Two copper bars meet at the battery fuse of an inverter. We need an insulating holder that keeps both bars and the fuse's studs in line; the bars in turn carry the holder. 3,000 a year.

Datum: the plane that the bars lie on, midway between the studs.

- Studs: M5 steel, 30 apart. Below the plane each has a round collar, 8.5 across and 1.5 high, then a hexagonal foot, 10 across flats and 3 high. The holder must keep them from turning under a spanner.
- Bars: 25 wide, 2 thick, in line, their ends 6 mm either side of the middle. They must press on the steel collars only.
- Fuse: 41 long, clamped on top of the bars.
- Fan frame: 7.3 mm below the plane.

The bars are live at up to 60 V and warm up at 74 A. A blown fuse must not set the holder alight.

The holder positions and insulates, but must stay out of the clamped joint, as plastic creeps and would let it loosen. I mould it round the studs in flame-retardant, glass-filled PBT.

- *Floor.* It is 2 mm thick and lies 0.2 mm below the bars' plane, so they touch only the collars.
- *Rails.* They stand 26 mm apart, which leaves each bar 0.5 mm a side and clears the 0.5 mm radius at their roots. They end 0.2 mm below the bars' upper face.
- *Bosses.* Each stud's foot sits in a 15 mm boss, with 1.7 mm of plastic round its corners and 1.5 mm under it. The hexagon resists the spanner. A 1.5 mm rib joins the bosses.
- *Depth.* The bosses end 6 mm below the plane, 1.3 mm short of the fan.
- *Draft.* Outer walls, rails and bosses taper by 1° to leave the mould.

The part in CadQuery (millimetres):

```python
"""Fuse holder."""

import math

import cadquery as cq

SEAM = 0.2
DRAFT, INSIDE_R = 0.5, 0.5  # of the mouldings
BAR_W = 25
BAR_T = 2
FUSE_HOLES = 30
FUSE_STUD_D, FUSE_STUD_L, FUSE_STUD_CHAMFER = 5, 13, 0.5
FUSE_COLLAR_D, FUSE_COLLAR_H, FUSE_FOOT_HEX, FUSE_FOOT_H = 8.5, 1.5, 10, 3
HOLDER_WALL, HOLDER_L, HOLDER_DEPTH, HOLDER_BOSS, HOLDER_RIB, HOLDER_CORNER = 2, 47, 6, 15, 1.5, 1
HOLDER_CHANNEL = BAR_W + 2 * INSIDE_R  # between the rails that keep the links in line
HOLDER_W, HOLDER_UNDERSIDE = HOLDER_CHANNEL + 2 * HOLDER_WALL, -SEAM - HOLDER_WALL


def grid(centre, pitch_x, pitch_y, count_x, count_y):
    """The points of a rectangular pattern about its centre."""
    return [(centre[0] + (i - (count_x - 1) / 2) * pitch_x, centre[1] + (j - (count_y - 1) / 2) * pitch_y) for i in range(count_x) for j in range(count_y)]


FUSE_STUDS = grid((0, 0), 0, FUSE_HOLES, 1, 2)


def make_fuse_stud():  # z = 0 is the face that the link lies on
    stud = cq.Workplane("XY").circle(FUSE_STUD_D / 2).extrude(FUSE_STUD_L).faces(">Z").edges().chamfer(FUSE_STUD_CHAMFER)
    collar = cq.Workplane("XY").circle(FUSE_COLLAR_D / 2).extrude(-FUSE_COLLAR_H)
    # the buried foot neither turns nor pulls out
    foot = (
        cq.Workplane("XY")
        .workplane(offset=-FUSE_COLLAR_H)
        .polygon(6, FUSE_FOOT_HEX / math.cos(math.pi / 6))
        .extrude(-FUSE_FOOT_H)
    )
    return stud.union(collar).union(foot)


def boss_profile():
    """Both bosses and the rib between them, with rounded inside corners."""
    boss_r, boss_y, rib_x = HOLDER_BOSS / 2, FUSE_HOLES / 2, HOLDER_RIB / 2
    # the corner arcs touch the rib at rib_y and the bosses at (touch_x, touch_y)
    corner_x = rib_x + HOLDER_CORNER
    corner_dy = math.sqrt((boss_r + HOLDER_CORNER) ** 2 - corner_x**2)
    rib_y = boss_y - corner_dy
    share = boss_r / (boss_r + HOLDER_CORNER)
    touch_x, touch_y = share * corner_x, boss_y - share * corner_dy
    return (
        cq.Workplane("XY")
        .workplane(offset=HOLDER_UNDERSIDE)
        .moveTo(rib_x, -rib_y)
        .lineTo(rib_x, rib_y)
        .tangentArcPoint((touch_x, touch_y), relative=False)
        .threePointArc((0, boss_y + boss_r), (-touch_x, touch_y))
        .tangentArcPoint((-rib_x, rib_y), relative=False)
        .lineTo(-rib_x, -rib_y)
        .tangentArcPoint((-touch_x, -touch_y), relative=False)
        .threePointArc((0, -boss_y - boss_r), (touch_x, -touch_y))
        .tangentArcPoint((rib_x, -rib_y), relative=False)
        .close()
    )


def fuse_holder_body():
    """The holder before its studs take their room."""
    outline = cq.Sketch().rect(HOLDER_W, HOLDER_L).vertices().fillet(HOLDER_CORNER)
    body = (
        cq.Workplane("XY")
        .workplane(offset=HOLDER_UNDERSIDE)
        .placeSketch(outline)
        .extrude(HOLDER_WALL + BAR_T, taper=2 * DRAFT)
    )
    channel = (
        cq.Workplane("XY")
        .workplane(offset=BAR_T - SEAM)
        .rect(HOLDER_CHANNEL, 2 * HOLDER_L)
        .extrude(-BAR_T, taper=2 * DRAFT)
    )
    bosses = boss_profile().extrude(-HOLDER_DEPTH - HOLDER_UNDERSIDE, taper=2 * DRAFT)
    # the inside edges: along the rails and around the bosses and the rib
    inside = cq.selectors.BoxSelector(
        (-HOLDER_CHANNEL / 2, -HOLDER_L / 2 + HOLDER_CORNER, HOLDER_UNDERSIDE - 0.1),
        (HOLDER_CHANNEL / 2, HOLDER_L / 2 - HOLDER_CORNER, -SEAM + 0.1),
    )
    return body.cut(channel).union(bosses).edges(inside).fillet(INSIDE_R)


holder = fuse_holder_body()
for x, y in FUSE_STUDS:
    holder = holder.cut(make_fuse_stud().translate((x, y, 0)))

result = holder
```
